A robot's pelvis has a front and a rear plate, with a hip drive on each side, just outside the plates' edges, which end level with its rear face. The part wanted here closes the gap behind the drive and holds it by its back. One design should serve both hips, 100 a year in all.

All sizes are from the drive's axis and rear face. The rear face is 102 mm in diameter. Four M4 screws go into it on a 94 mm circle, at 45 degrees to the vertical. Two cable openings in it, each 48 mm wide and 14 mm high with round ends, are centred 26 mm above and below the axis and must stay reachable.

The pelvis plates are 6 mm thick, with inner faces 92 mm apart. Each has a row of four holes for countersunk M4 × 14 screws, 5 mm behind the drive's rear face, at 9 mm above the axis and 8, 25 and 42 mm below it.

Peak torque is 204 N m.

The screws of the pelvis plates run 5 mm behind the drive, so a 10 mm plate puts them in the middle of its edges. I mill it from 6061, 92 mm wide to fill the gap, and tap the edges in a jig. Its height of 96 mm leaves 6 mm beyond the lowest screw.

A window of 50 × 72 mm opens the way to both cable openings at once and saves weight; its 14 mm corners lap their round ends by 0.2 mm. The drive's eight screws stand outside its corners, with heads sunk 5 mm so that nothing sticks out behind.

At peak torque the brief's four screws alone would take 204/(4 × 0.047) = 1.1 kN each. In clearance holes friction must carry that, and an M4 screw of class 12.9, tightened to 4.5 N m, clamps with 5.6 kN and holds only 0.15 × 5.6 = 0.84 kN. So with four the seat would slip at about 160 N m. I add four more M4 screws on the same circle, at 30 degrees to the vertical, which brings the load down to 0.54 kN each. The drive's back needs four more M4 holes to take them, as deep as the first four, and I ask its designer for these. The edge rows are 92 mm apart, so each side takes 2.2 kN, or about 550 N per screw.

Front and rear edges have the same holes, so the piece can be turned round for the other hip.

CAD program (build123d, mm):

```python
"""Hip seat, as it lies on the left. The drive's axis is the x axis and its rear face is x = -135; the seat lies behind that, toward -x. z is up, and -y is the front."""

import math
from dataclasses import dataclass, replace
from build123d import *

X, Y, Z = Vector(1, 0, 0), Vector(0, 1, 0), Vector(0, 0, 1)
HIP_REACH = 62
BEARING_PRESS = 0.01  # the middle of seat M6 and of journal m5, for bearings with C3 play
CAP = "ISO4762"
FLAT = "ISO10642"
BEARINGS = {6800: (10, 19, 5), 6803: (17, 26, 5), 6805: (25, 37, 7)}  # ISO 15: bore, outside, width


@dataclass(eq=False)
class Module:
    """A hollow strain-wave joint. Its output face is z = 0, and the rest lies below."""
    name: str
    band: float  # the reducer's ring
    case: float
    length: float
    collar: float  # outside of a link's ring round the case
    flange: float
    flange_t: float
    pilot: float
    bolts: tuple  # output: circle, thread, count
    dowel: tuple
    ring_t: float
    ring_count: int  # screws into the case, whose friction carries the peak torque
    hub: float
    hub_t: float
    stator: float
    rotor: float
    stack: float
    brake_t: float
    bearing: int
    tube: tuple  # bore, outside
    case_screw: float
    side_screw: tuple  # thread, length, distance behind the ring
    cover_screw: tuple  # kind, thread, length, grip
    board: tuple  # diameter, screw circle, thread, thickness
    gear: tuple  # reducer size, ratio
    torque: tuple  # rated and peak, N m
    grams: tuple  # ring, flexspline, wave generator, stator, rotor

    def __post_init__(self):
        self.journal, self.seat, self.width = BEARINGS[self.bearing]
        self.tight, self.room = self.seat - BEARING_PRESS, self.stator + 1
        self.wall_circle = (self.case + self.room) / 2
        self.z_hub = -self.flange_t
        self.z_ring = self.z_hub - RUNNING_GAP
        self.z_case = self.z_ring - self.ring_t
        self.z_wave = self.z_hub - self.hub_t - 1
        self.z_side = self.z_case - self.side_screw[2]
        self.z_bearing = self.z_case - SEAL_ROOM
        self.z_motor = self.z_bearing - self.width
        self.z_stator = self.z_motor - 1
        self.z_brake = self.z_stator - self.stack - 1
        self.z_shield = self.z_brake - self.brake_t
        self.z_encoder = self.z_shield - self.width - 1
        self.z_tube = self.z_encoder - 3.2
        self.z_board = self.z_encoder - ENCODER_ROOM
        self.z_cover = COVER_T - self.length


RUNNING_GAP = 0.5
SEAL_ROOM = 2.5
ENCODER_ROOM = 4.5
COVER_T = 2.5
CORNER_ANGLES = range(45, 360, 90)
XL = Module("XL", band=110, case=102, length=73, collar=112, flange=84, flange_t=4.5, pilot=30, bolts=(62, 5, 6), dowel=(5, 12), ring_t=16, ring_count=6, hub=82, hub_t=8,
            stator=85, rotor=54, stack=13, brake_t=6, bearing=6805, tube=(15, 18), case_screw=4, side_screw=(5, 12, 12), cover_screw=(FLAT, 3, 8, COVER_T),
            board=(78, 70, 3, 1.6), gear=(25, 80), torque=(87, 204), grams=(330, 190, 100, 270, 90))
PELVIS_HALF = 46
PELVIS_T = 6
HIP_SEAT_T = 10
HIP_BACK = HIP_REACH + XL.length
ADD = Mode.ADD
CUT = Mode.SUBTRACT
HERE = Location()


def polar(radius, degrees):
    return radius * math.cos(math.radians(degrees)), radius * math.sin(math.radians(degrees))


def frame(origin, z, x=None):
    return Location(Plane(origin=origin, z_dir=z, x_dir=x))


def point(place, x=0, y=0, z=0):
    return (place * Pos(x, y, z)).position


def way(place, direction=Z):
    return point(place, *direction) - place.position


def joined(arcs):
    """A face inside arcs (start, middle, end) and the straight lines between them."""
    edges = []
    for (start, middle, end), following in zip(arcs, arcs[1:] + arcs[:1]):
        if (end - start).length > 1e-4:
            edges.append(Edge.make_three_point_arc(start, middle, end))
        if (following[0] - end).length > 1e-4:
            edges.append(Edge.make_line(end, following[0]))
    return Face(Wire(edges))


def outline(*corners, r=0):
    """A polygon of corners (u, v) or (u, v, radius); r rounds those that name no radius."""
    points, arcs = [Vector(c[0], c[1]) for c in corners], []
    for k, (p, corner) in enumerate(zip(points, corners)):
        radius = corner[2] if len(corner) > 2 else r
        a, b = (points[k - 1] - p).normalized(), (points[(k + 1) % len(points)] - p).normalized()
        half = math.radians(a.get_angle(b)) / 2
        leg = radius / math.tan(half)
        arcs.append((p + a * leg, p + (a + b).normalized() * (radius / math.sin(half) - radius), p + b * leg) if radius else (p, p, p))
    return joined(arcs)


def box(u0, u1, v0, v1, r=0):
    return outline((u0, v0), (u1, v0), (u1, v1), (u0, v1), r=r)


def along_x(sketch, x0, x1, mode=ADD, at=HERE):
    """Extrudes a sketch in (y, z)."""
    extrude(at * Location(Plane.YZ.offset(x0)) * sketch, x1 - x0, dir=way(at, X), mode=mode)


PITCH = {1.6: 0.35, 2: 0.4, 2.5: 0.45, 3: 0.5, 4: 0.7, 5: 0.8, 6: 1, 8: 1.25, 10: 1.5, 12: 1.75}  # ISO 261
CLEARANCE = {1.6: 1.8, 2: 2.4, 2.5: 2.9, 3: 3.4, 4: 4.5, 5: 5.5, 6: 6.6, 8: 9, 10: 11, 12: 13.5}  # ISO 273
COUNTERBORE = {1.6: 3.3, 2: 4.5, 2.5: 5, 3: 6, 4: 7.5, 5: 9, 6: 11}  # the head has at least the shank's room
LENGTHS = (4, 5, 6, 8, 10, 12, 14, 16, 18, 20, 25, 30, 35, 40)


@dataclass(frozen=True)
class Hole:
    at: Vector
    along: Vector
    d: float
    depth: float
    tap: float = 0
    tap_depth: float = 0
    countersink: float = 0
    flat: bool = False  # a counterbore
    reamed: bool = False
    through: bool = False


@dataclass(frozen=True)
class Screws:
    """A pattern of screws: the seats of their heads, and the grip from there to the thread."""
    kind: str
    d: float
    length: float
    grip: float
    seats: list

    def at(self, place):
        return replace(self, seats=[place * seat for seat in self.seats])

    def only(self, *which):
        return replace(self, seats=[self.seats[k] for k in which])

    def clear(self, sunk=0, skip=0, wide=0):
        """Clearance holes, with the heads sunk below the face; skip: what other pieces take of the grip."""
        cone = round(2.24 * self.d + 0.04, 1) if self.kind == FLAT and not skip else 0
        holes = [Hole(point(s, z=-skip), -way(s), CLEARANCE[self.d], self.grip - skip, countersink=cone, through=True) for s in self.seats]
        return [Hole(point(s, z=sunk), -way(s), wide or cone or COUNTERBORE[self.d], sunk, flat=True) for s in self.seats if sunk] + holes

    def tapped(self, through=0):
        """The threads; through: the wall that they pass."""
        pitch = PITCH[self.d]
        thread = through or math.ceil(2 * (self.length - self.grip + 1.5 * pitch)) / 2
        depth = through or math.ceil(2 * (thread + 1.6 * pitch)) / 2
        return [Hole(point(s, z=-self.grip), -way(s), round(self.d - pitch + 1e-3, 2 if self.d < 3 else 1), depth, self.d, thread, through=bool(through)) for s in self.seats]


def bolt_circle(d, z, angles, out=Z):
    return [frame((*polar(d / 2, a), z), out) for a in angles]


def seats(out, *points):
    return [frame(p, out) for p in points]


def drilled(part, *patterns, unmilled=None):
    """The finished piece; it keeps its list of holes, and its shape before them."""
    blank, holes, tools = part.part, [h for pattern in patterns for h in pattern], []
    for h in holes:
        depth = h.depth + 0.3 * h.through
        steps = [(h.d, -0.3), (h.d, depth)]
        if h.tap:
            steps = [(h.tap, -0.3), (h.tap, depth)] if h.through else [(h.tap, -0.3), (h.tap, h.tap_depth), (h.d, h.tap_depth), (h.d, depth)]
        elif h.countersink:
            steps = [(h.countersink, -0.3), (h.countersink, 0), (h.d, (h.countersink - h.d) / 2), (h.d, depth)]
        profile = Wire.make_polygon([(0, 0, -0.3), *[(d / 2, 0, z) for d, z in steps], (0, 0, depth)])
        tools.append(frame(h.at, h.along) * Rot(0, 0, 20) * Solid.revolve(Face(profile), 360, Axis.Z))
    piece = Part(blank.solids())
    for flat in (True, False):
        batch = [tool for tool, h in zip(tools, holes) if h.flat == flat]
        piece = Part(piece.cut(*batch).solids()) if batch else piece
    piece.blank, piece.holes, piece.unmilled = blank, holes, unmilled
    return piece


def rear_screws(m, seat=3, angles=CORNER_ANGLES):
    """Through a link and the rear cover into the case."""
    length = min(n for n in LENGTHS if n >= seat + COVER_T + 1.8 * m.case_screw)
    return Screws(CAP, m.case_screw, length, seat + COVER_T, bolt_circle(m.wall_circle, -m.length - seat, angles, -Z))


HALF_TURN = Rot(0, 0, 180)
HIP_PITCH_AT = frame((-HIP_REACH, 0, 0), X, -Y)  # the drive's output face
HIP_SEAT_ANGLES = (*CORNER_ANGLES, 60, 120, 240, 300)  # from the horizontal; the friction of eight screws carries the peak torque
PELVIS_OUT, SEAT_MIDDLE = PELVIS_HALF + PELVIS_T, -HIP_BACK - HIP_SEAT_T / 2
HIP_SEAT_SCREWS = Screws(FLAT, 4, 14, PELVIS_T, seats(-Y, *[(SEAT_MIDDLE, -PELVIS_OUT, 9 - 17 * k) for k in range(4)]))


def behind(screws):
    """The mirror image of a pattern in y = 0."""
    return across(screws).at(HALF_TURN)


def across(screws):
    """The mirror image of a pattern in x = 0."""
    return replace(screws, seats=[reflected(seat) for seat in screws.seats])


def reflected(place):
    """Where a piece that is symmetric in its own y = 0 lies as its mirror image in x = 0."""
    return frame(*[Vector(-v.X, v.Y, v.Z) for v in (place.position, way(place), way(place, X))])


def thread(male, d, z0, z1, pitch=None):
    return {"male": male, "d": d, "pitch": pitch or PITCH[d], "from": [0, 0, z0], "to": [0, 0, z1]}


with BuildPart() as seat:
    along_x(box(-PELVIS_HALF, PELVIS_HALF, -48, 48, r=2), -HIP_BACK - HIP_SEAT_T, -HIP_BACK)
    along_x(box(-25, 25, -36, 36, r=14), -HIP_BACK - HIP_SEAT_T, -HIP_BACK, CUT)

result = drilled(seat, rear_screws(XL, 5, HIP_SEAT_ANGLES).at(HIP_PITCH_AT).clear(sunk=HIP_SEAT_T - 5), HIP_SEAT_SCREWS.tapped(), behind(HIP_SEAT_SCREWS).tapped())
```
